Three ropes carry the vertical saddle of a measuring machine, and pull with 808 N in all. They must share the load although their lengths differ, so each ends on a spring of its own. This part stands on the saddle's top edge and holds the three springs.

- Ropes: in a row, 17 mm apart, pulling straight up.
- Each ends downward in a stud 7.5 mm across with an M6 thread at its lower end. A flange nut, 14.2 mm across and 7.3 mm high, pushes the spring up.
- Springs: 15.4 mm outside, 32.5 mm long under their 270 N.
- The nuts must be in reach of a spanner, with room to take up 10 mm of rope stretch.
- One rope alone may have to carry everything.
- Saddle edge: 30 mm thick, with two M8 threads 76 mm apart, centred on the row.
- At the top of the travel the part passes between two prongs 100 mm apart.
- 40 a year.

The springs have to be squeezed between the nuts and something above them, so the part is a bridge on two legs. The studs pass through three 8 mm holes in the bridge, and the springs push up against its underside.

The height is a sum: 14 mm of bridge, 32.5 of spring, 7.3 of nut, 10.2 of stud below the nut and 12 free under the stud, which makes 76 mm. As a rope stretches, its nut is wound up the stud, and the stud's end sinks into that free space.

The opening is 60 mm wide and open in front and behind for the spanner. Outside, 92 mm leaves 4 mm to each prong.

It is milled from C45 flat bar and blackened. With all 808 N on the middle rope, bending is 808 x 76 / 4 = 15,400 N mm on 18 x 14² / 6 = 588 mm³, or 26 N/mm², far below what C45 bears. Long screws run down through both legs.

The part in build123d (millimetres):

```python
"""Rope hitch. Each rope's stud pulls on a spring under the bridge, so that 1 of difference in length is 45 N; its nut takes up 10 of stretch."""

import math
from collections import defaultdict
from build123d import *

PROBE_Z = 1065
BLOCK_H = 40
COLUMN_X = 800
COLUMN_Y = 480
SADDLE_H = 290
SADDLE_T = 30
SADDLE_RISE = 90
ROPE_OFFSETS = (-17, 0, 17)
CLAMP_W = 26
HITCH_L, HITCH_H, HITCH_GAP, HITCH_BRIDGE, HITCH_R, HITCH_WAY = 92, 76, 60, 14, 4.5, 8
TAKE_UP = 12
HEADS = {
    "ISO4762": {3: (5.5, 3, 2.5), 4: (7, 4, 3), 5: (8.5, 5, 4), 6: (10, 6, 5), 8: (13, 8, 6), 10: (16, 10, 8), 12: (18, 12, 10), 16: (24, 16, 14)},
    "ISO7380": {3: (5.7, 1.65, 2), 4: (7.6, 2.2, 2.5), 5: (9.5, 2.75, 3), 6: (10.5, 3.3, 4)},
}
CAP, BUTTON = HEADS
CLEARANCE = {3: 3.4, 4: 4.5, 5: 5.5, 6: 6.6, 8: 9, 10: 11, 12: 13.5, 16: 17.5}
STANDING = (Align.CENTER, Align.CENTER, Align.MIN)
CUT = Mode.SUBTRACT


def pair(apart, middle=0):
    return middle - apart / 2, middle + apart / 2


def grid(at, xs, ys, z=0):
    return [at * Pos(x, y, z) for x in xs for y in ys]


SCREW_PLACES = defaultdict(list)


class Screws:
    """Like screws at one joint. Each mouth lies on the tapped face, z toward the head, which bears grip above it in a counterbore sink deep."""

    def __init__(self, d, length, grip, mouths, sink=0, head=CAP):
        self.d, self.length, self.grip, self.mouths, self.sink, self.head = d, length, grip, mouths, sink, head
        self.sink_d = math.ceil(HEADS[head][d][0] + 1)
        places = SCREW_PLACES[head, d, length]
        self.names = [f"{screw_name(head, d, length)}-{len(places) + k + 1}" for k in range(len(mouths))]
        places += [mouth * Pos(0, 0, grip) for mouth in mouths]


def screw_name(head, d, length):
    return f"{'Cap' if head == CAP else 'Button'} screw M{d}x{length}"


SADDLE_Y = COLUMN_Y - BLOCK_H - SADDLE_T
ROPE_Y = SADDLE_Y + SADDLE_T / 2
HITCH_AT = Pos(COLUMN_X, ROPE_Y, PROBE_Z + SADDLE_RISE + SADDLE_H / 2)
ROPE_STUDS = grid(HITCH_AT, ROPE_OFFSETS, [0], TAKE_UP)
HITCH_SCREWS = Screws(8, 90, HITCH_H, grid(HITCH_AT, pair((HITCH_L + HITCH_GAP) / 2), [0]))


def disc(d, zs, at=(Pos(),), mode=Mode.ADD):
    with Locations(*[place * Pos(0, 0, zs[0]) for place in at]):
        Cylinder(d / 2, zs[1] - zs[0], align=STANDING, mode=mode)


def prism(points, zs, plane=Plane.XY, r=0, mode=Mode.ADD):
    """A polygon, extruded. R rounds every corner; a third number in a point rounds that one."""
    corners = [tuple(p) for p in points] if isinstance(points[0], tuple) else [(p.X, p.Y) for p in points]
    with BuildSketch(plane.offset(zs[0])) as outline:
        Polygon(*[corner[:2] for corner in corners], align=None)
        if r:
            fillet(outline.vertices(), r)
        for u, v, radius in (corner for corner in corners if len(corner) == 3):
            fillet(outline.vertices().sort_by_distance((u, v))[0], radius)
    extrude(outline.sketch, zs[1] - zs[0], dir=plane.z_dir, mode=mode)


def mirrored(half):
    """A whole outline from its right half."""
    return [*half, *((-u, *rest) for u, *rest in half[::-1])]


def seen_from(at, places):
    return [at.inverse() * place for place in places]


def clearance_holes(at, *groups):
    for screws in groups:
        mouths = seen_from(at, screws.mouths)
        disc(CLEARANCE[screws.d], (0, screws.grip), mouths, CUT)
        if screws.sink:
            disc(screws.sink_d, (screws.grip, screws.grip + screws.sink), mouths, CUT)


with BuildPart() as hitch:
    prism(mirrored([(HITCH_GAP / 2, HITCH_H - HITCH_BRIDGE, HITCH_R), (HITCH_GAP / 2, 0), (HITCH_L / 2, 0), (HITCH_L / 2, HITCH_H)]), pair(CLAMP_W), Plane.XZ)
    disc(HITCH_WAY, (0, HITCH_H), seen_from(HITCH_AT, ROPE_STUDS), CUT)
    clearance_holes(HITCH_AT, HITCH_SCREWS)

result = hitch.part
```
